Two small gear motors turn two valve spools in a damper. Design the plate that carries them under the damper's flat face. The datum is midway between the spools; x runs to the rear, y across.

- Spools at y = ±8, each with a slot that starts 0.1 mm inside the face and is 3.7 mm deep.
- Motors: front 12 mm along x and 10 mm along y, boss 4 mm, shaft 10 mm long from the front face, two M1.6 threads 9 mm apart along x. They stall at 0.12 N m. The shaft should enter the slot by at least 3 mm.
- The damper's face has 2 mm dowels at x = 4, y = ±12, standing out 4 mm, and an M2.5 thread at the datum for a hexagon spacer, 4 mm across flats, which also holds the motors' cover.
- The face ends at x = 9 and y = ±17. A round neck starts at x = -9.5.
- Cover: a cup, 15 x 31 mm inside with 3.5 mm corners, sealed against immersion by a 1.5 mm cord.
- 1,000 a year.

Alignment governs here: a shaft out of line with its spool would bind it. Motor seats, dowel hole and spigot are therefore milled in one set-up from 7075.

The plate is 6.5 mm thick, so the 10 mm shaft reaches 3.5 mm past it. One dowel fits a 2 mm hole. The other fits a slot 2.4 mm long across the plate, which only clocks it and forgives the dowels' spacing.

The upper 1.5 mm fills the face, 18 x 34 mm. Below it a spigot 5 mm deep enters the cover with 0.1 mm of play a side. Its groove leaves 1.15 mm for the 1.5 mm cord, a squeeze of 23 %. The cord shuts only the cover's joint, and the plate's holes run through to the damper's face. A thin bead of anaerobic sealant round the edge of the upper face, kept clear of the spools, shuts that way in.

The M1.6 heads sink below the upper face, so the plate lies flat on the damper. The spacer bears in a counterbore from below, on 1.4 mm of metal, and clamps the plate too.

The part in CadQuery (millimetres):

```python
"""Motor plate. Two dowels, in a hole and a slot, and the motors' reamed seats line the shafts up with the spools; the cover slides over its spigot.

x is measured from the damper's axis, so the brief's datum lies at x = 23. z = 0 is the plate's underside, and the damper's face lies on z = 6.5.
"""

import cadquery as cq

SIDES = (-1, 1)
BODY_FRONT = 14
BODY_REAR = 32
BODY_HALF = 17
BODY_CORNER = 5
SPOOL_X = 23
SPOOL_Y = 8
PLATE_T, SPIGOT_L, SPACER_SEAT, MOTOR_SCREW_SEAT = 6.5, 5, 5.1, 4.5
DOWELS = [(27, -12), (27, 12)]
DOWEL_D = 2
DOWEL_SLOT_L, DOWEL_SLOT_W = 2.4, 2.02  # the second dowel only clocks the plate, so their distance may stray
MOTOR_SCREWS = 9
MOTOR_BOSS = 4
COVER_WALL = 1.5
SPIGOT_PLAY = 0.1
COVER_GROOVE_Z = 1.2
COVER_GROOVE_W = 2
COVER_GLAND = 1.15


def slab(inset, z, height):
    """The plate's plan, moved inward by a distance, as a slab standing on z."""
    return (
        cq.Workplane("XY", origin=((BODY_FRONT + BODY_REAR) / 2, 0, z))
        .rect(BODY_REAR - BODY_FRONT - 2 * inset, 2 * (BODY_HALF - inset))
        .extrude(height)
        .edges("|Z")
        .fillet(BODY_CORNER - inset)
    )


MOTOR_SCREW_AT = [(SPOOL_X + i * MOTOR_SCREWS / 2, side * SPOOL_Y) for side in SIDES for i in SIDES]

groove = slab(0, COVER_GROOVE_Z, COVER_GROOVE_W).cut(
    slab(COVER_WALL + COVER_GLAND, COVER_GROOVE_Z, COVER_GROOVE_W)
)
plate = (
    slab(0, SPIGOT_L, PLATE_T - SPIGOT_L)
    .union(slab(COVER_WALL + SPIGOT_PLAY, 0, SPIGOT_L))
    .cut(groove)
)

top = cq.Workplane("XY", origin=(0, 0, PLATE_T))
underside = cq.Workplane(cq.Plane(origin=(0, 0, 0), xDir=(1, 0, 0), normal=(0, 0, -1)))

plate = (
    plate.copyWorkplane(top)
    .pushPoints([(SPOOL_X, side * SPOOL_Y) for side in SIDES])
    .hole(MOTOR_BOSS)
    .pushPoints([DOWELS[0]])
    .hole(DOWEL_D)
    .pushPoints([DOWELS[1]])
    .slot2D(DOWEL_SLOT_L, DOWEL_SLOT_W, 90)
    .cutThruAll()
    .pushPoints(MOTOR_SCREW_AT)
    .cboreHole(1.8, 3.3, PLATE_T - MOTOR_SCREW_SEAT)
    .copyWorkplane(underside)
    .pushPoints([(SPOOL_X, 0)])
    .cboreHole(2.7, 4.7, SPACER_SEAT)
)

result = plate
```
